A high-speed spindle runs on two greased bearings in a steel cartridge that floats on O-rings. One cap, the same at both ends, closes it. Yearly need: 3,000.

Datum: the cap's face towards the cartridge; depths go inward.

- Cartridge: 30 mm outside, M24 x 1 inside. At one end the cap must clamp a bearing's outer ring (22 mm outside) at 7 mm depth, with the cartridge's end 0.3 mm clear. At the other it seats on the cartridge's end and stops a sliding ring at 7.15 mm.
- A 13.5 mm shaft collar passes through at 51,600 rpm.
- The cap squeezes a 32 x 2 O-ring in a recess of 36.4 mm bore. The recess's rim, 0.15 mm from the datum, must stop the cap in a knock.
- Room outside: 41 mm diameter, 4.85 mm high.
- It should hold spare grease. Fore-vacuum.

One turned piece in 304 stainless does four jobs: clamp, grease store, O-ring seat and stop.

The spigot is 7 mm long with an M24 x 1 thread. Its end face bears on the bearing's outer ring at one end of the spindle and stands 0.15 mm off it at the other, so the same cap serves both. A 2 mm relief behind the thread lets the tool run out and the flange seat flat.

The flange is 39 mm across and 3 mm thick. It covers the O-ring and overlaps the 36.4 mm recess by 1.3 mm all round, which makes the stop.

Inside, a 19 mm pocket 4 mm deep holds about 0.56 cm³ of grease round the collar. Beyond it the bore narrows to 14 mm, a slit of 0.25 mm over 6 mm that keeps the grease in without touching the shaft. Two blind holes take a pin spanner, since the room outside leaves little height for a hexagon.

The part in build123d (millimetres):

```python
"""End cap."""

from math import cos, radians, sin
from build123d import *

CAP_THREAD_R, CAP_R, CAP_SPIGOT, CAP_T, GREASE_R, THROAT_R = 12, 19.5, 7, 3, 9.5, 7  # M24 x 1
SPANNER_D, SPANNER_DEPTH = 2.5, 2
CAP = ([(CAP_THREAD_R - 0.7, -CAP_SPIGOT), (CAP_THREAD_R, 0.7 - CAP_SPIGOT), (CAP_THREAD_R, 0), (CAP_R, 0), (CAP_R, CAP_T)],
       [(GREASE_R, -CAP_SPIGOT), (GREASE_R, -3), (THROAT_R, -3), (THROAT_R, CAP_T)])
CAP_RELIEF = (CAP_THREAD_R - 0.7, CAP_THREAD_R, -2, 0)


def turned(outside, inside):
    with BuildPart() as p:
        with BuildSketch(Plane.XZ):
            Polygon(*outside, *(inside[::-1] or [(0, outside[-1][1]), (0, outside[0][1])]), align=None)
        revolve(axis=Axis.Z)
    return p.part


def ring(r0, r1, z0, z1):
    return turned([(r1, z0), (r1, z1)], [(r0, z0), (r0, z1)])


def drilled(d, depth, tap=0, tap_depth=0, sink=0):
    """A blind hole down from z = 0, with the drill's point, a thread and a countersink."""
    wall = [(0, -depth - 0.3 * d), (d / 2, -depth)]
    if tap:
        wall += [(d / 2, -tap_depth), (tap / 2, -tap_depth)]
    r = wall[-1][0]
    return turned(wall + ([(r, r - sink / 2), (sink / 2, 0)] if sink else [(r, 0)]), [(0, 0)])


def around(r, count, start=0):
    return [(r * cos(radians(start + 360 * k / count)), r * sin(radians(start + 360 * k / count))) for k in range(count)]


SPANNER_HOLES = around(GREASE_R, 2)

with BuildPart() as p:
    add(turned(*CAP))
    add(ring(*CAP_RELIEF), mode=Mode.SUBTRACT)
    with Locations(*[(x, y, CAP_T) for x, y in SPANNER_HOLES]):
        add(drilled(SPANNER_D, SPANNER_DEPTH), mode=Mode.SUBTRACT)

result = p.part
```
